A spraying drone carries 16 litres of pesticide mix in this tank, which one person lifts out full by hand; 3,000 are made a year. Datum: x forward from the rotors' centre, y from the middle plane, z from the tops of two beams whose inner faces lie at y = ±79. Rubber pads on the beams, 140 mm long, seat it at z = 5, with half-round humps of 11 mm radius at x = ±22 rising 6 mm higher, and lips 1.6 mm thick that hang 16 mm down the beams' inner faces. Sprung 8 mm pins enter from both sides at x = -34, z = -82, their tips at y = ±58. Between the beams it has x = -116 to 130; pumps fill x > 29 below z = -70, and the battery needs everything behind x = -113 up to z = 55. Behind x = -64, plates on the beams' outer faces rise to z = 31. In front, covers outside y = ±97 slope up from x = 80 at the beams' tops to z = 73 at x = 184, and the canopy's edge runs round the tank: it lies at x = 242 out to y = ±74, and from there runs back to x = 186 at y = ±121. Valve and level sensor face forward at x = -10, y = ±28, z = -196, in grommets for 20 mm holes in a 2.5 mm wall. Caps have 80 and 56 mm threads, 6 mm pitch.

The free space is a wide upper part over the beams, a belly between them and a narrow sump behind the pumps. A hollow shape like that, 3,000 times a year, suits rotational moulding in HDPE: the tool is cheap, there is no core, and the plastic stands pesticides. Blow moulding would stretch the wall thin in the deep sump.

The wall is 2.5 mm, as the grommets need. The upper part is about 430 mm long and 304 wide, and rises over the battery. The sump reaches down to z = -222, only 26 mm below the middle of both ports, so little liquid is left: about 0.2 litre.

Scallops in the underside sit on the pads' humps and stop it sliding forward or back. Sideways the belly, 154 mm wide, is held between the pads' lips, with 0.4 mm to spare on each side. Each pin enters a pocket 10 mm wide and 9 deep.

The handle is a hollow loop moulded with the tank, 28 x 16 mm, with 26 mm of finger room. Full, it carries about 172 N over 104 mm: 172 x 104 / 4 / 712 mm³ = 6 MPa. Necks and ports are cut open after moulding.

CAD program (build123d, mm):

```python
"""Tank. Here z counts from the ground: the beams' tops, z = 0 in the brief, lie at z = 290. x and y are the brief's."""

import functools
import math
from build123d import *

def tan(degrees):
    return math.tan(math.radians(degrees))


def closed(half):
    """An outline from its half on +y."""
    return [*half, *((p[0], -p[1], *p[2:]) for p in reversed(half) if p[1])]


def oblong(x0, x1, y0, y1, *radius):
    return [(x0, y0, *radius), (x1, y0, *radius), (x1, y1, *radius), (x0, y1, *radius)]


def side_view(*corners):
    """Facets square to the middle plane, through a chain of corners (x, z)."""
    return tuple(((x, 50, z), (x, -50, z), (x1, 0, z1)) for (x, z), (x1, z1) in zip(corners, corners[1:]))


DRAFT = 1
TANK_WALL = 2.5
TANK_SEAT_Z, SUMP_FRONT, SUMP_Y, SUMP_LEAN = 295, -10, 56, 3.4
TANK_DOME = ([(-190, 58, 40), (-92, 148, 50), (76, 153, 70), (184, 121, 60), (239, 74, 24)], [(-182, 34, 24), (-92, 56, 50), (40, 56, 70), (104, 48, 60), (134, 32, 16)],
             [(368, 0, 12, -0.55), (374, 0, 4.8, -0.4), (382, 0, 0.6, -0.1), (391, 0.005, 0, 0.1), (400, 0.05, 0, 0.3), (409, 0.12, 0, 0.35), (418, 0.215, 0, 0.4),
              (427, 0.33, 0, 0.5), (436, 0.475, 0, 0.55), (444, 0.635, 0, 0.6), (451, 0.81, 0, 0.65), (454, 0.9, 0, 0.7), (457, 1, 0, 0.7)])
TANK_SHOULDER = 384
TANK_WAIST = (*side_view((-82, 420), (-82, 322), (-58, TANK_SEAT_Z), (78, TANK_SEAT_Z), (196, 375), (196, 420), (-82, 420)),
              ((-82, 141, 384), (75, 146, 384), (75, 149, 295)), ((75, 146, 384), (75, 149, 295), (184, 113, 384)), ((170, 119, 295), (170, 117, 384), (196, 100, 384))), 10
TANK_KEEL = (*side_view((-108, 420), (-108, 299), (196, 299), (230, 318), (230, 420), (-108, 420)), ((-108, 92, 300), (190, 92, 300), (190, 92, 380)), ((196, 92, 300), (230, 62, 300), (230, 62, 380))), 10
TANK_BELLY = (*side_view((-104, 340), (-104, 216), (126, 224), (126, 340), (-104, 340)), ((-104, 77, 190), (124, 77, 190), (124, 77, 340))), 10
TANK_SUMP = (*side_view((-99, 250), (-96, 68), (SUMP_FRONT, 68), (SUMP_FRONT, 250), (-99, 250)), ((-96, SUMP_Y, 68), (-12, SUMP_Y, 68), (-8, SUMP_Y + 100 * tan(SUMP_LEAN), 168))), 12
TANK_PLINTH = (*side_view((-183, 420), (-183, 461), (19, 461), (31, 420), (-183, 420)), ((-183, 22, 461), (-158, 46, 461), (-158, 52, 420)), ((-158, 46, 461), (-158, 52, 420), (19, 28, 461))), 8
HANDLE_PATH, HANDLE_W, HANDLE_H, HANDLE_BEND = ((-4, 440), (-4, 485), (100, 485), (142, 436)), 28, 16, 14
HANDLE_FEET, FOOT_FLARE = ((oblong(-11.7, 3.7, -13.7, 13.7, 6.5), 467), (oblong(108.5, 127.5, -13.7, 13.7, 8.5), 464)), 28  # outline and height of each foot's top
TANK_BLEND, TANK_COVE = 1.5, closed([(-107.8, 91.8, 10), (-81.8, 91.8, 2), (-81.8, 138, 10), (-40, 138, 10), (160, 108, 10), (170, 91.6, 4), (196, 91.6, 10), (227, 64, 10)])
TANK_SCALLOPS, SCALLOP_R, SCALLOP_H, SCALLOP_Y = (-22, 22), 11, 6, 80  # they sit on the humps of the pads
SUMP_FLUTES, FLUTE_Z, TANK_DIMPLE, HANDLE_WELL = (-50, -30), (76, 186), (50, 150, 322), (62, 120, 6)  # well: x, radius, depth
LOCK_X, LOCK_Z, LOCK_POCKET = -34, 208, (10, 9)  # a pin enters each side of the sump: diameter and depth of its pocket
NECKS = {"filler": (-138, 80), "vent": (-50, 56)}  # x, thread diameter
NECK_ROOT, NECK_FOOT, NECK_TOP, NECK_LIP = 430, 461, 486, 10
NECK_PITCH = 6
THREAD_START = -13.5
THREAD_H = 2.5
THREAD_CREST = 1.4
THREAD_FLANK = 20
OUTLET_Z, OUTLET_Y, OUTLET_D = 94, 28, 20  # valve on the right, level sensor on the left
PLUNGER_PIN = 8


def outline(points):
    """A face with these corners; a third number rounds that corner."""
    with BuildSketch() as face:
        turn = sum(p[0] * q[1] - q[0] * p[1] for p, q in zip(points, [*points[1:], points[0]]))
        Polygon(*[p[:2] for p in (points if turn > 0 else points[::-1])], align=None)
        for x, y, radius in (p for p in points if len(p) > 2):
            fillet(face.vertices().sort_by_distance((x, y, 0))[0], radius)
    return face.sketch


def inset(points, by):
    """The corners of an outline whose sides are moved inward."""
    corners = [Vector(*p[:2]) for p in points]
    hand = math.copysign(1, sum(p.cross(q).Z for p, q in zip(corners, corners[1:] + corners[:1])))
    out = []
    for k, p in enumerate(corners):
        a, b = (p - corners[k - 1]).normalized(), (corners[(k + 1) % len(corners)] - p).normalized()
        q = p + Vector(-a.Y - b.Y, a.X + b.X) * (hand * by / (1 + a.dot(b)))
        out.append((q.X, q.Y, *(max(r - by * math.copysign(1, hand * a.cross(b).Z), 0.5) for r in points[k][2:])))
    return out


def turned(profile, at=Plane.XY):
    """A solid of revolution about z through the corners (radius, z)."""
    with BuildPart() as part:
        with BuildSketch(Plane.XZ):
            add(outline(profile))
        revolve(axis=Axis.Z)
    return part.part.moved(at.location)


def peg(diameter, root, tip, draft=DRAFT, at=Plane.XY):
    """A round boss or core pin along z that narrows from root to tip."""
    return turned([(0, root), (diameter / 2, root), (diameter / 2 - abs(tip - root) * tan(draft), tip), (0, tip)], at)


def rod(diameter, start, end, at=Plane.XY):
    return peg(diameter, start, end, 0, at)


def slab(points, root, tip, draft=0, at=Plane.XY):
    """An outline drawn out along z from root to tip, narrowing by its draft."""
    with BuildPart() as part:
        with BuildSketch(Plane.XY.offset(root)):
            add(outline(points))
        if draft:
            with BuildSketch(Plane.XY.offset(tip)):
                add(outline(inset(points, abs(tip - root) * tan(draft))))
            loft(ruled=True)
        else:
            extrude(amount=tip - root)
    return part.part.moved(at.location)


@functools.cache
def faceted(facets, radius, wall=0, y_inside=0):
    """A body of flat facets, each through three points, with round edges; with a wall, its inside."""
    if not y_inside:  # it lies on both sides of the middle
        facets += tuple(tuple((x, -y, z) for x, y, z in facet) for facet in facets if facet[0][1] != -facet[1][1])
    middle = sum((Vector(p) for facet in facets for p in facet), Vector()) / (3 * len(facets))
    middle.Y = y_inside
    with BuildPart() as part:
        with Locations(middle):
            Box(900, 900, 900)
        for a, b, c in ((Vector(p) for p in facet) for facet in facets):
            inward = (b - a).cross(c - a).normalized()
            inward *= math.copysign(1, inward.dot(middle - a))
            split(bisect_by=Plane(a + inward * radius, z_dir=inward))
    return part.part.solid().offset_3d(None, radius - wall, kind=Kind.ARC)


def lofted(low, high, levels, wall=0):
    """A smooth body through level outlines (z, share of the way from the low plan to the high one, margin, drop of the inside in walls)."""
    with BuildPart() as part:
        for z, share, margin, drop in levels:
            plan = [tuple(a + (b - a) * share for a, b in zip(p, q)) for p, q in zip(low, high)]
            with BuildSketch(Plane.XY.offset(z - drop * wall)):
                add(outline(inset(closed(plan), margin + wall)))
        loft()
        if wall:
            split(bisect_by=Plane.XY.offset(levels[0][0] + wall))
            split(bisect_by=Plane.XY.offset(levels[-1][0] - wall), keep=Keep.BOTTOM)
    return part.part


ALONG_X = Plane.YZ  # sketches in (y, z)
ACROSS = Plane.XZ  # sketches in (x, z); its normal is -y, toward the right side


def thread_ridge(crest, root, z, width=THREAD_CREST, halves=3):
    """So many half turns of a right-hand thread, between two radii, from that height up."""
    half = width / 2
    foot = half + abs(crest - root) * tan(THREAD_FLANK)
    with BuildPart() as ridge:
        with BuildLine() as path:
            Helix(NECK_PITCH, NECK_PITCH / 2, crest, (0, 0, z))
        with BuildSketch(Plane.XZ):
            add(outline([(root, z - foot), (crest, z - half), (crest, z + half), (root, z + foot)]))
        sweep(path=path.wire(), is_frenet=True)
    return [Pos(0, 0, k * NECK_PITCH / 2) * Rot(0, 0, 180 * k - 90) * ridge.part for k in range(halves)]


def threaded_neck(r, wall):
    """A neck, or with a wall its inside."""
    core = r - THREAD_H
    with BuildPart() as neck:
        if wall:
            add(turned([(0, NECK_ROOT), (core, NECK_ROOT), (core, NECK_FOOT - 1.55 * wall), (core - wall, NECK_FOOT - 0.5 * wall), (core - wall, NECK_TOP - wall, wall), (0, NECK_TOP - wall)]))
        else:
            add(turned([(0, NECK_ROOT), (core, NECK_ROOT), (core, NECK_TOP, 2), (0, NECK_TOP)]))
            add(thread_ridge(r, core - 0.3, NECK_TOP + THREAD_START))
    return neck.part


def blended(first, second, radius):
    with BuildPart() as both:
        add(first)
        add(second)
        fillet(both.edges(Select.NEW), radius)
    return both.part


def sump_side(x, z):
    """A place on the sump's left face: z points out of it, and y down along it."""
    return Plane((x, SUMP_Y + (z - 68) * tan(SUMP_LEAN), z), x_dir=AHEAD, z_dir=(0, 1, -tan(SUMP_LEAN)))


def tank_dents(wall):
    """What is sunk into the tank's left half; with a wall, as it shows inside."""
    def pin(radius, start, end, corner, at, draft=DRAFT):
        return turned([(0, start - wall), (radius + wall, start - wall, corner + wall), (radius + wall + (end - start) * tan(draft), end + wall, corner + wall), (0, end + wall)], at)

    bore, deep = LOCK_POCKET
    pocket = sump_side(LOCK_X, LOCK_Z + (bore - PLUNGER_PIN) / 2 - 0.3).origin
    return [*(pin(SCALLOP_R, SCALLOP_Y, 165, 3, Plane((x, 0, TANK_SEAT_Z + SCALLOP_H - SCALLOP_R), x_dir=DOWN, z_dir=LEFT)) for x in TANK_SCALLOPS),
            *(pin(8, 0, FLUTE_Z[1] - FLUTE_Z[0], 7.9, Plane(side.offset(6).origin, x_dir=side.z_dir, z_dir=-side.y_dir), 0) for side in (sump_side(x, FLUTE_Z[0]) for x in SUMP_FLUTES)),
            pin(3.5, -4, 8, 3, Plane(TANK_DIMPLE, z_dir=LEFT)), pin(bore / 2, -deep, 1.2, 1, Plane(pocket, z_dir=LEFT)),
            peg(bore + 4 + 3.2 * wall, 1, -1.5 - 1.4 * wall, 45, Plane(pocket, z_dir=LEFT))]


@functools.cache
def tank_form(wall):
    """The tank's outside, or with a wall its inside."""
    waist, keel, belly, sump = (faceted(*body, wall).split(Plane.XY.offset(TANK_SHOULDER), Keep.BOTTOM) for body in (TANK_WAIST, TANK_KEEL, TANK_BELLY, TANK_SUMP))
    blend = TANK_BLEND + wall
    with BuildPart() as form:
        add(blended(blended(waist, keel, blend), blended(belly, sump, blend), blend))
        add(faceted(*TANK_PLINTH, wall))
        with BuildLine(ACROSS) as path:
            FilletPolyline(*HANDLE_PATH, radius=HANDLE_BEND)
        with BuildSketch(Plane((HANDLE_PATH[0][0], 0, HANDLE_PATH[0][1]))):
            RectangleRounded(HANDLE_H - 2 * wall, HANDLE_W - 2 * wall, 6.5 - wall)
        sweep(path=path.wire())
        for x, d in NECKS.values():
            with Locations((x, 0)):
                add(threaded_neck(d / 2, wall))
        add([slab(inset(foot, 1.1 * wall), z, z - 13, -FOOT_FLARE) for foot, z in HANDLE_FEET])
        if wall:  # the wall rounds off over the corner under the tail
            under = TANK_DOME[2][0][0]
            add(slab(inset(TANK_COVE, wall), under + 0.3 * wall, under + wall + 0.5, -45))
        add(lofted(*TANK_DOME, wall))
        add([side for dent in tank_dents(wall) for side in (dent, dent.mirror(ACROSS))], mode=Mode.SUBTRACT)
        x, r, deep = HANDLE_WELL
        well = Plane((x, 0, TANK_DOME[2][-1][0] - deep + r), x_dir=UP, z_dir=LEFT)
        with BuildPart(mode=Mode.SUBTRACT):  # room for the fingers under the handle
            add(turned([(0, -90), (r + wall + 1.6, -90), (r + wall, 0), (r + wall + 1.6, 90), (0, 90)], well))
            split(bisect_by=Plane.XY.offset(TANK_DOME[2][-1][0] + 0.5 - wall), keep=Keep.BOTTOM)
    return form.part


UP = (0, 0, 1)
DOWN = (0, 0, -1)
AHEAD = (1, 0, 0)
LEFT = (0, 1, 0)

with BuildPart() as tank:
    add(tank_form(0))
    add(tank_form(TANK_WALL), mode=Mode.SUBTRACT)
    for x, d in NECKS.values():
        with Locations((x, 0)):
            add(rod(d - 2 * NECK_LIP, NECK_TOP - 5, NECK_TOP), mode=Mode.SUBTRACT)
    with Locations((SUMP_FRONT, OUTLET_Y, OUTLET_Z), (SUMP_FRONT, -OUTLET_Y, OUTLET_Z)):
        add(rod(OUTLET_D, -5, 0, ALONG_X), mode=Mode.SUBTRACT)

result = tank.part
```
